At a robot's elbow a crossed roller bearing sits on a round trunnion, and its inner ring (140 mm bore, 157 across) has to be held there. The ring's face, our datum, stands 0.2 mm proud of the trunnion's end, which has eight M4 threads on a 130 mm circle. A motor 116 mm across must go in through the middle afterwards. From 7 to 13 mm above the datum a cover with a 152 mm hole turns round the same axis with the outer ring. A plastic cap, 138 mm across, must be fixed on top by four M4 screws on a 128 mm circle. The bearing sees a tilting moment of about 70 N m at rest, perhaps double in a swing. 300 pieces a year.

One ring can hold the bearing and carry the cap. Its outside is 150 mm, which puts 5 mm of face on the inner ring and leaves 1 mm to the turning cover, a gap narrow enough to keep coarse dust out. The 118 mm bore passes the motor with 1 mm all round.

Because the bearing stands 0.2 mm proud, a flat face clamps the ring before it touches the trunnion. Eight countersunk M4 screws do the clamping. A moment of 140 N m over a 130 mm circle is about 1.1 kN, well within what eight M4 screws hold.

The 10 mm thickness gives the cap's screws full thread, tapped midway between the clamping screws. C45 is laser-cut to a rough ring and turned on both sides for parallel faces, then drilled and tapped.

CAD program (FreeCAD, mm):

```python
"""Clamp ring."""

import math
import FreeCAD as App
import Part
from FreeCAD import Vector


def polar(r, angle):
    return r * math.cos(math.radians(angle)), r * math.sin(math.radians(angle))


def circle_of(pcd, count, start=0):
    return [polar(pcd / 2, start + 360 * k / count) for k in range(count)]


CLEAR = {3: 3.4, 4: 4.5, 5: 5.5, 6: 6.6, 8: 9, 10: 11, 12: 13.5, 16: 17.5}
SINK = 2.24  # ISO 10642 head across, in diameters
TRUNNION_COLLAR = 150
CLAMP_BORE, CLAMP_T, CLAMP_SCREWS = 118, 10, circle_of(130, 8, 22.5)
CAP_SCREWS = circle_of(128, 4, 45)


def drill(d, depth, sink, x, y):
    """A through hole from z = 0, with a 90 degree countersink at the top."""
    sink_depth = (sink - d) / 2
    neck = depth - sink_depth
    hole = Part.makeCylinder(d / 2, neck, Vector(x, y, 0))
    head = Part.makeCone(d / 2, sink / 2, sink_depth, Vector(x, y, neck))
    return hole.fuse(head)


ring = Part.makeCylinder(TRUNNION_COLLAR / 2, CLAMP_T)
ring = ring.cut(Part.makeCylinder(CLAMP_BORE / 2, CLAMP_T))

for x, y in CLAMP_SCREWS:
    ring = ring.cut(drill(CLEAR[4], CLAMP_T, SINK * 4, x, y))

# M4, tapped through
for x, y in CAP_SCREWS:
    ring = ring.cut(Part.makeCylinder(4 / 2, CLAMP_T, Vector(x, y, 0)))

result = ring
Part.show(result)
```
